Side plate of a 1000 kg lifting robot; the same plate serves both sides, 800 a year. Coordinates: (y from nose, z from floor), mm.
- Cross walls to locate for welding: front faces y 190, 481, 790 (4 thick), 1052, 1244 (6 thick)
- Floor underside z 22; covers z 217; decks z 95–98, before y 190 and behind 1250
- Wheel drive from outside: 104 spigot at (415, 80); eight M6 on a 124 circle, 36° apart, symmetrical about the top
- Lift shafts lowered in to (275, 165.5), (980, 165.5), with 38 sleeves; M14 bolts ±58.5; 5 mm pins (±44, -14)
- M10 chain-shoe screws slide at y 500, z 111–131; y 565, z 112–144
- M6 keepers: y 620, 760, z 196
- M12 x 1 switches: y 840, 875, z 160
- Gutter: 20 wide, y 1189, z 182–217
- Castor beam: 130 wide, y 1151, stops at z 141.6; castors swing out, y 1069–1233

The rear wall pushes up with 2 kN.

All interfaces lie in one plane, so this is a flat plate: 6 mm S355, laser-cut, with tapped holes. Six millimetres gives the M6 screws one diameter of thread.

Slots 22.2 high and 6.2 wide take tabs on the cross walls. The 4 mm walls are set against each slot's front edge.

The shafts come from above, so their slots are open at the top. They are 39.5 wide and cradle the 38 sleeves while the bolts are started. Below them 124 mm of plate remains. The wheel drive's hole is 104.6, an easy fit for its spigot.

At the tail an arch lets the castors swing, and its flat top at z 141.6 is the beam's stop. The gutter's notch comes down to 181.7 above it, which leaves the weakest section, 40 mm deep. With 2 kN acting 68 mm behind the notch's front edge, bending is 2000 x 68 / 1608 = 85 MPa, well within S355.

The model, in build123d:

```python
"""Side wall."""

import math
from build123d import *

LENGTH = 1440
HEIGHT = 222
DECK_Z = 98
DECK_DEPTH = 190
WALL_T, WALL_OUT, WALL_TOP = 6, 246, 217
GUSSET_RUN, GUSSET_TOP = 22, 174  # the side walls' sloping noses
STUB_Z = 49  # their lower edge under the decks
BELLY_Z = 22
TAIL_Y = LENGTH - DECK_DEPTH
TAB_L, TAB_PLAY, TAB_Z, MEMBER_TAB_Z = 22, 0.2, (72, 118), (45, 118)  # cross walls are tabbed into the side walls
MEMBER_Y = (485, 790)
MEMBER_T = 4
CASTER_WALL_Y = 1052
CUT_PLAY = 0.6  # of a spigot in a laser-cut hole
CLEAR = {3: 3.4, 4: 4.5, 5: 5.5, 6: 6.6, 8: 9, 10: 11, 14: 15.5}  # ISO 273 clearance holes
PANE_Y = (939, 1183)
REAR_LID_Y = (1195, 1256)
GUTTER_W = 20
GUTTER_H = 35
GUTTER_Y, GUTTER_Z = (PANE_Y[1] + REAR_LID_Y[0]) / 2, WALL_TOP - GUTTER_H
PAD_T = 3
STRIP_T = 4
RAIL_T = 4
RAIL_TOP = HEIGHT - PAD_T - STRIP_T
WEAR_PLATE = (26, 90, 8)
KEEPER_Y = (620, 760)
KEEPER_Z = 196
KEEPER_D = 6
SENSOR_Y = (840, 875)
SENSOR_Z = 160
THROW = 20
ROLLER_D = 115
SHAFT_Y = (275, 980)
SHAFT_Z = RAIL_TOP - RAIL_T - WEAR_PLATE[2] - ROLLER_D / 2 + THROW
UNIT_BOLTS = 117
DOWEL_D = 5
DOWELS = [(-44, -14), (44, -14)]
SHAFT_SLOT = 39.5  # it cradles the sleeve while the bolts are started
GUIDE_SHOE_Y = 500
GUIDE_SLOT = (111, 131)
FRONT_SHOE_Y = 565
FRONT_SHOE_SLOT = (112, 144)
AXLE_Y = 415
WHEEL_D = 160
AXLE_Z = WHEEL_D / 2
SPIGOT_D = 104
FLANGE_PCD = 124
FLANGE_ANGLES = range(-126, 127, 36)  # from the top
CASTER_D = 100
CASTER_H = 128
WELL_Y = (CASTER_WALL_Y + WALL_T, TAIL_Y - WALL_T)
CASTER_Y = sum(WELL_Y) / 2
BEAM_W = 130
BEAM_T = 5
BEAM_TOP = CASTER_H + BEAM_T
PIVOT_Z, ROCK = 76, 2
ROCK_STOP_Z = PIVOT_Z + (BEAM_TOP - PIVOT_Z) / math.cos(math.radians(ROCK)) + WALL_OUT * math.tan(math.radians(ROCK))


def rounded_corner(before, corner, after, radius):
    """Start, middle and end of the arc that rounds a corner."""
    a, b = (before - corner).normalized(), (after - corner).normalized()
    half = math.acos(max(-1, min(1, a.dot(b)))) / 2
    return corner + a * (radius / math.tan(half)), corner + (a + b).normalized() * (radius / math.sin(half) - radius), corner + b * (radius / math.tan(half))


class Contour(BaseSketchObject):
    """A closed outline through corners (x, y), or (x, y, radius) where they are round."""

    def __init__(self, *corners, mode=Mode.ADD):
        points = [Vector(c[0], c[1]) for c in corners]
        arcs = [rounded_corner(points[k - 1], p, points[(k + 1) % len(points)], c[2]) if len(c) > 2 else (p,) for k, (p, c) in enumerate(zip(points, corners))]
        edges = []
        for arc, following in zip(arcs, arcs[1:] + arcs[:1]):
            if len(arc) == 3:
                edges.append(Edge.make_three_point_arc(*arc))
            if (following[0] - arc[-1]).length > 1e-6:
                edges.append(Edge.make_line(arc[-1], following[0]))
        super().__init__(Face(Wire(edges)), mode=mode)


def window(x, y, radius=0, mode=Mode.ADD):
    """In a sketch: a rectangle between two x and two y."""
    Contour(*[(a, b, radius)[:3 if radius else 2] for a, b in ((x[0], y[0]), (x[1], y[0]), (x[1], y[1]), (x[0], y[1]))], mode=mode)


def pierce(points, diameter):
    """In a sketch: round holes. Those of 6 and 12 are tapped, M6 and M12 x 1; the pins' holes of 5 are plain."""
    with Locations(*points):
        Circle(diameter / 2, mode=Mode.SUBTRACT)


def upright_slot(across, span, width):
    """In a sketch: a slot in which a screw slides between two heights."""
    with Locations((across, sum(span) / 2)):
        SlotCenterToCenter(span[1] - span[0], width, rotation=90, mode=Mode.SUBTRACT)


def polar(diameter, angles):
    return [(diameter / 2 * math.cos(math.radians(a)), diameter / 2 * math.sin(math.radians(a))) for a in angles]


def both(half):
    return (-half, half)


def around(middle, size):
    return (middle - size / 2, middle + size / 2)


AXLE_SCREWS = [(AXLE_Y + y, AXLE_Z + z) for z, y in polar(FLANGE_PCD, FLANGE_ANGLES)]
BEARING_BOLTS = [(y + side, SHAFT_Z) for y in SHAFT_Y for side in both(UNIT_BOLTS / 2)]
BEARING_DOWELS = [(y + a, SHAFT_Z + b) for y in SHAFT_Y for a, b in DOWELS]

nose, tail, arch = DECK_DEPTH - GUSSET_RUN, TAIL_Y + GUSSET_RUN, BEAM_W / 2 + 6
with BuildPart() as wall:
    with BuildSketch(Plane.YZ):
        Contour((nose, STUB_Z), (DECK_DEPTH, STUB_Z), (DECK_DEPTH, BELLY_Z),
                (WELL_Y[0] + 7, BELLY_Z), (WELL_Y[0] + 7, CASTER_D, 20),
                (CASTER_Y - arch, ROCK_STOP_Z, 6),  # the caster swings through this arch, and the beam stops at its top
                (CASTER_Y + arch, ROCK_STOP_Z, 6), (WELL_Y[1] - 7, CASTER_D, 20), (WELL_Y[1] - 7, BELLY_Z),
                (TAIL_Y, BELLY_Z), (TAIL_Y, STUB_Z), (tail, STUB_Z), (tail, DECK_Z), (TAIL_Y, GUSSET_TOP), (TAIL_Y, WALL_TOP),
                (DECK_DEPTH, WALL_TOP), (DECK_DEPTH, GUSSET_TOP), (nose, DECK_Z))
        with Locations(*[(y, WALL_TOP) for y in SHAFT_Y]):  # the lift shafts are lowered into these
            SlotCenterToCenter(2 * (WALL_TOP - SHAFT_Z), SHAFT_SLOT, rotation=90, mode=Mode.SUBTRACT)
        window(around(GUTTER_Y, GUTTER_W + CUT_PLAY), (GUTTER_Z - CUT_PLAY / 2, WALL_TOP), mode=Mode.SUBTRACT)
        for y, heights in ((DECK_DEPTH, TAB_Z), (MEMBER_Y[0] - MEMBER_T, MEMBER_TAB_Z), (MEMBER_Y[1], MEMBER_TAB_Z), (CASTER_WALL_Y, TAB_Z), (WELL_Y[1], TAB_Z)):
            for z in heights:
                window((y - TAB_PLAY / 2, y + WALL_T + TAB_PLAY / 2), around(z, TAB_L + TAB_PLAY), mode=Mode.SUBTRACT)
        pierce([(AXLE_Y, AXLE_Z)], SPIGOT_D + CUT_PLAY)
        pierce(AXLE_SCREWS, 6)
        pierce(BEARING_BOLTS, CLEAR[14])
        pierce(BEARING_DOWELS, DOWEL_D)
        pierce([(y, KEEPER_Z) for y in KEEPER_Y], KEEPER_D)
        pierce([(y, SENSOR_Z) for y in SENSOR_Y], 12)  # M12 x 1
        upright_slot(GUIDE_SHOE_Y, GUIDE_SLOT, CLEAR[10])
        upright_slot(FRONT_SHOE_Y, FRONT_SHOE_SLOT, CLEAR[10])
    extrude(amount=WALL_T)

result = wall.part
```
